- Job: the dome half of a crab-shaped hand controller. It lies on a desk, crown down, and carries a circuit board.
- Datum: desk z = 0.3, centreline x = 0, front +y.
- Board: underside at z = 16, held at (±17, ±28) by 2.9 × 9.5 mm screws; board 1.6 thick.
- Two 5 mm lamps on the board face forward at x = ±12, z = 20.5, noses at y = 59.6.
- Belly shell: meets this one at z = 27, from y = −62 to 60, up to 114 wide. Five more such screws come level through its 2 mm walls at z = 32.5. The walls' inner faces are at y = 55.6 (x = ±20), y = −58 (x = −5) and x = ±50 (y = −4).
- Legs sweep the space above z = 27 elsewhere.
- A 100 N hand may press on the belly shell.
- Indoors, up to 35 °C. 20 a year.

Twenty domes a year don't pay for a mould, so I print this in PLA, crown down on supports. Everything inside then grows upright. The wall is 2 mm. The crown has a ridge and two lobes, cut flat at their tips, so that the shell has something to print and rest on.

The board stands on four 7 mm bosses with 2.3 mm pilots, in which the screws form their own thread.

The closing screws come in level, above my rim, so five lugs rise from the floor to z = 37 and reach into the other shell. Each is 8 wide and 9 deep and stands 0.2 mm off the wall it faces. A 9.5 mm screw loses 2 mm in that wall and 0.2 in the gap, which leaves 7.3 mm in the lug. The lugs' tops are chamfered 1 mm to lead the shells together. Between them the rim stays at z = 27, clear of the legs. The lamps look through two 5.5 mm holes in the front wall.

CAD program (FreeCAD, mm):

```python
"""Top shell."""

import math
import FreeCAD as App
import Part
from FreeCAD import Vector

WALL = 2
REAR_Y, FRONT_Y = -62, 60
SEAM_Z = 27
REST_Z = 0.3  # ridge and lobes end in three small flats, on which the dome is printed and rests
DOME_ROWS = [(30.5, 19, 0.4, 1), (40.5, 10, 1, 1), (47.5, 3.5, 1.6, 1), (52.5, 0.7, 2.2, 1), (56, 0, 2.4, 1), (58, 0, 2.4, 1), (58.5, 0, 2.4, 1),
             (58, 0, 2.4, 1), (55.5, 1.2, 2, 1), (50.5, 4.8, 1.1, 1), (45, 9, 0.3, 1), (42, 10.5, 0, 1.05), (40.5, 10.5, 0, 1.05)]
DOME_SECTION = [(0, 0, 0), (0.1, 0, 0.8), (0.22, 0, 1), (0.42, 0, 0.03), (0.62, 0.09, 0), (0.8, 0.27, 0), (0.93, 0.55, 0), (0.985, 0.8, 0), (1, 1, 0)]
TAB_Y = -4
TAB_INNER_X = 50
EYE_X, EYE_Z, EYE_HOLE = 12, 20.5, 5.5
SCREW_L = 9.5
SCREW_HEAD_H = 2.4
SCREW_PILOT = 2.3
SHELL_SCREW_Z = 32.5
FRONT_SCREW_X = 20
REAR_SCREW_X = -5  # beside the belly shell's opening for a USB plug
LUG_WIDTH, LUG_DEPTH, LUG_TOP_Z, LUG_PLAY = 8, 9, 37, 0.2
BOSS_D, PILOT_SPARE = 7, 1
LEAD_IN = 0.4
BOARD_T = 1.6
BOARD_Z = 16
BOARD_SCREWS = [(x * 17, y * 28) for y in (1, -1) for x in (-1, 1)]

# point under the head and outward direction of each screw
SHELL_SCREWS = [*((Vector(x * FRONT_SCREW_X, FRONT_Y - SCREW_HEAD_H, SHELL_SCREW_Z), Vector(0, 1, 0)) for x in (-1, 1)),
                (Vector(REAR_SCREW_X, REAR_Y + WALL, SHELL_SCREW_Z), Vector(0, -1, 0)),
                *((Vector(x * (TAB_INNER_X + WALL), TAB_Y, SHELL_SCREW_Z), Vector(x, 0, 0)) for x in (-1, 1))]


def finer(halves):
    """Half sections with one more between each two, on smooth curves."""
    rows = [[(a - b) * 3 + c for a, b, c in zip(*halves[:3])], *halves, [(c - b) * 3 + a for a, b, c in zip(*halves[-3:])]]
    out = [halves[0]]
    for k in range(len(halves) - 1):
        out += [[((b + c) * 9 - a - d) / 16 for a, b, c, d in zip(*rows[k:k + 4])], halves[k + 1]]
    return out


def row_y(halves, i):
    return REAR_Y + (FRONT_Y - REAR_Y) * i / (len(halves) - 1)


def inset(halves, wall, way):
    """Half sections moved inward by a wall. way: +1 if the shell opens toward +z. The last point goes 1 past the seam."""
    out = []
    for i, half in enumerate(halves):
        before, after, row = max(i - 1, 0), min(i + 1, len(halves) - 1), []
        for k, point in enumerate(half):
            if k == 0:
                across = Vector(1, 0, 0)
            else:
                across = (point - half[k - 1]).normalize()
                if k < len(half) - 1:
                    across = (across + (half[k + 1] - point).normalize()).normalize()
            inward = Vector(-across.z, 0, across.x) * way
            slope = (halves[after][k] - halves[before][k]).dot(inward) / (row_y(halves, after) - row_y(halves, before))
            row.append(point + inward * (wall * math.hypot(1, slope)))
        out.append([*row[:-1], Vector(row[-1].x, 0, SEAM_Z + way)])
    return out


def shell_body(halves):
    """A solid through half sections (x, z), at even steps from rear to front, mirrored about x = 0 and flat at the seam."""
    halves = finer(finer(halves))
    waist = halves[len(halves) // 2]
    run = [0.0]
    for a, b in zip(waist, waist[1:]):
        run.append(run[-1] + a.distanceToPoint(b))
    wires = []
    for i, half in enumerate(halves):
        y = row_y(halves, i)
        edges = []
        for side in (1, -1):
            curve = Part.BSplineCurve()
            curve.interpolate(Points=[Vector(side * p.x, y, p.z) for p in half], Parameters=run)
            edges.append(curve.toShape())
        end = half[-1]
        edges.append(Part.LineSegment(Vector(end.x, y, end.z), Vector(-end.x, y, end.z)).toShape())
        wires.append(Part.Wire(edges))
    return Part.makeLoft(wires, True, False, False, 8)


def dome_halves():
    return [[Vector(width * x, 0, crown + (SEAM_Z - crown) * z ** full + hollow * h) for x, z, h in DOME_SECTION]
            for width, crown, hollow, full in DOME_ROWS]


def lug_footprint(screw):
    """Place of the block in which a shell screw bites, on z = 0: the middle of its inner end, with x outward."""
    point, out = screw
    end = point - out * (WALL + LUG_PLAY + LUG_DEPTH)
    return App.Placement(Vector(end.x, end.y, 0), App.Rotation(Vector(0, 0, 1), math.degrees(math.atan2(out.y, out.x))))


def bore(point, out, d, length, lead_in=LEAD_IN):
    """A hole from a face, against its outward direction, with a lead-in."""
    hole = Part.makeCylinder(d / 2, length, point, -out)
    return hole.fuse(Part.makeCone(d / 2 + lead_in, d / 2, lead_in, point, -out))


SHELL_PILOT_DEPTH = LUG_DEPTH + PILOT_SPARE  # through the lug
BOARD_PILOT_DEPTH = SCREW_L - BOARD_T + PILOT_SPARE

outside, inside = shell_body(dome_halves()), shell_body(inset(dome_halves(), WALL, 1))

# the room of the shell, trimmed so that its two end walls stay
room = inside.common(Part.makeBox(200, FRONT_Y - REAR_Y - 2 * WALL, 100, Vector(-100, REAR_Y + WALL, -50)))
# bosses for the sensor board, and the roots of the five lugs
bosses = [Part.makeCylinder(BOSS_D / 2, BOARD_Z, Vector(x, y, 0)) for x, y in BOARD_SCREWS]
root = Part.makeBox(2 * LUG_DEPTH, LUG_WIDTH, LUG_TOP_Z, Vector(0, -LUG_WIDTH / 2, 0))
roots = [root.transformed(lug_footprint(screw).toMatrix()) for screw in SHELL_SCREWS]
room = room.cut(bosses + roots)

pilots = [*(bore(point - out * (WALL + LUG_PLAY), out, SCREW_PILOT, SHELL_PILOT_DEPTH) for point, out in SHELL_SCREWS),
          *(bore(Vector(x, y, BOARD_Z), Vector(0, 0, 1), SCREW_PILOT, BOARD_PILOT_DEPTH) for x, y in BOARD_SCREWS)]

shell = outside.cut(Part.makeBox(200, 200, 50, Vector(-100, -100, REST_Z - 50)))
shell = shell.cut(room)
# lugs that reach into the belly, with a lead-in
lug = Part.makeBox(LUG_DEPTH, LUG_WIDTH, LUG_TOP_Z - SEAM_Z, Vector(0, -LUG_WIDTH / 2, SEAM_Z))
lug = lug.makeChamfer(1, [e for e in lug.Edges if e.CenterOfMass.z > LUG_TOP_Z - 0.01])
lugs = [lug.transformed(lug_footprint(screw).toMatrix()) for screw in SHELL_SCREWS]
shell = shell.fuse(lugs).removeSplitter()
eyes = [Part.makeCylinder(EYE_HOLE / 2, 3 * WALL, Vector(side * EYE_X, FRONT_Y - 1.5 * WALL, EYE_Z), Vector(0, 1, 0)) for side in (-1, 1)]
shell = shell.cut(pilots + eyes)

result = shell
Part.show(result)
```
